Two live solder tags stick out under the front of a terminal block and need a cover that goes on after soldering. Datum: x forward from the mounting lip, z up from its shelf.

- Block: 22.5 wide, two poles on an 11.25 pitch, front face at x 25, cable sill at z −3.6. Its underside falls forward at 6.5° from z −13 at x 0.
- Below z −5.3 the block's front slopes back to x 20.3 at the underside. A fin 2.5 thick stands between the tags as far as x 26.5.
- Tags: 5.4 wide, sloping down to x 32.4, z −11.8. Leads come from below.
- Each tag's way in the block is 7.7 wide. Behind it, below z −11.6, a wider pocket ends in an edge at x 19.4 that can hold a catch.
- Must come off for service, and not burn.
- 1,500 a year.

The hood must close the front, top and sides of the tags but stay open below for the leads. That shape leaves a plain two-plate mould without slides. Flame-retardant PA6 is tough enough to snap.

Front and side walls are 1.3 mm. The nose ends at x 34.5, so its inner face clears the tags by 0.8 mm. The top runs on from the cable sill, and the underside follows the block's slope. A wall between the two pockets is notched over the block's fin, so that fin and wall together part the tags.

At each outer side a tongue 0.9 mm thick reaches back into the tag's way. Its 0.6 mm barb passes the pocket's edge by 0.2 mm and catches there. With its root close to the block, at x 22.3, the tongue would be only 3.1 mm long to the barb, and fitting would strain it by about 1.5 × 0.9 × 0.6 / 3.1² = 8%. That is too high: moist PA6 is commonly allowed about 6% for a single fitting, and dry PA6 about 4%. The tongue could crack and let the hood fall off live tags. So its root lies further forward, between x 23.6 and 24.5. The tongue is then 4.4 mm long, and fitting strains it by about 1.5 × 0.9 × 0.6 / 4.4² = 4%, which leaves dry parts no margin. The root stops 0.5 mm behind the hood's top, which begins at x 25 and 6.4 mm higher, so that the mould's halves shut between them at a slope of about 4.5°. The tongue still needs a trial with moist parts, and the hood should come off only rarely.

The model, in build123d:

```python
"""Input hood."""

from math import radians, tan
from build123d import *

DRAFT = 0.5
LEAN = tan(radians(DRAFT))
LARGE = type("Large", (), dict(
    pitch=11.25, depth=25, top=23, shoulder=23, floor=-3.5, sill=-3.6, mouth=(6.6, 11), axis=13, hole=4.6, pad=10, marker=(4.3, 3, 8),
    cage=(12, 9, 15), roof=4, width=5.4, plate=0.8, tag=9.8, bend=30,
    thread=4, lead=0.7, shank=12, head=(7, 2.6), slot=1.2, travel=7))
BAR_T = 1.2
BASE = -13
BASE_SLOPE = tan(radians(6.5))
NOSE_X, NOSE_Z, NOSE_BEVEL, NOSE_SEAM, SEAM_STEP = 34.5, -7.5, 1.5, 19.5, 0.2
HOOD_T = 1.4
FIN_X = 26.5
FIN_Z = -5.3
TAG_WAY = 7.7
TONGUE_X, TONGUE_ROOT, TONGUE_T, TONGUE_BARB = 17, 23.6, 0.9, 0.6  # a root far forward makes the tongue long enough to bend
PLAY, SLACK = 0.1, 0.3  # room for a moulded and for a cut size
PLUG_H = 5
SNAP_ROOM = 0.2  # a barb passes its edge by so much


def base(x):
    """Height of a terminal's sloping underside."""
    return BASE - BASE_SLOPE * x


def window(t):
    """Width and height of a cage's window: bar, conductor and pressure plate."""
    return t.width + 2 * PLAY, BAR_T + t.travel + t.plate + PLAY


def cage_top(t):
    return t.floor - BAR_T + window(t)[1] + t.roof


def cage_floor(t):
    return cage_top(t) - t.cage[2]


def poles(t, count):
    return [(k + 0.5) * t.pitch for k in range(count)]


def pocket(t, depth=0):
    """Length and width of a cage's pocket, that far under its ceiling."""
    return t.cage[0] + SLACK + PLAY + 2 * LEAN * depth, t.cage[1] + 2 * PLAY + 2 * LEAN * depth


def hood_room(count):
    """A pocket for each tag, open below and behind, and a notch over the fins."""
    t, low = LARGE, base(NOSE_X)
    across = t.pitch + 2 * SEAM_STEP - 2 * HOOD_T
    with BuildPart() as room:
        with BuildSketch(Plane.XY.offset(FIN_Z)):
            with Locations([(0, y) for y in poles(t, count)]):
                Rectangle(NOSE_X - HOOD_T, across, align=(Align.MIN, Align.CENTER))
            with Locations((0, count * t.pitch / 2)):
                Rectangle(FIN_X + PLAY, (count - 1) * t.pitch, align=(Align.MIN, Align.CENTER))
        extrude(amount=low - FIN_Z, taper=-DRAFT)
        with BuildSketch(Plane.XZ):
            Polygon((FIN_X + SLACK, FIN_Z), (NOSE_X, NOSE_Z - HOOD_T / 2), (NOSE_X, FIN_Z), align=None)
        extrude(amount=count * t.pitch, both=True, mode=Mode.SUBTRACT)
    return room.part


count = 2

t, low = LARGE, base(NOSE_X)
width, top = count * t.pitch, cage_floor(t) - PLUG_H - PLAY
side, catch = (t.pitch - TAG_WAY) / 2, t.axis + pocket(t, cage_top(t) - top)[0] / 2 - SNAP_ROOM
with BuildPart() as tongues:
    with BuildSketch(Plane.XY.offset(low)):
        Polygon((TONGUE_X, side + TONGUE_T), (TONGUE_X, side + SLACK), (catch - TONGUE_BARB, side - TONGUE_BARB), (catch, side - TONGUE_BARB), (catch, side),
                (TONGUE_ROOT, side), (TONGUE_ROOT, HOOD_T / 2), (TONGUE_ROOT + TONGUE_T, HOOD_T / 2), (TONGUE_ROOT + TONGUE_T, side + TONGUE_T), align=None)
    extrude(amount=top - low, dir=(0, 0, 1))
    mirror(about=Plane.XZ.offset(-width / 2))
with BuildPart() as cover:
    with BuildSketch(Plane.XY.offset(low)), Locations((NOSE_X / 2, width / 2)):
        Rectangle(NOSE_X, width + 2 * SEAM_STEP)
    extrude(amount=t.floor - low, taper=DRAFT)
    with BuildSketch(Plane.XZ):
        Polygon((NOSE_SEAM, low), (NOSE_X, low), (NOSE_X, NOSE_Z), (NOSE_X - NOSE_BEVEL, NOSE_Z + NOSE_BEVEL),
                (t.depth, t.sill), (t.depth, FIN_Z), align=None)
    extrude(amount=2 * width, both=True, mode=Mode.INTERSECT)
    add(hood_room(count), mode=Mode.SUBTRACT)
    add(tongues)
    split(bisect_by=Plane((0, 0, BASE), z_dir=(BASE_SLOPE, 0, 1)))

result = cover.part
```
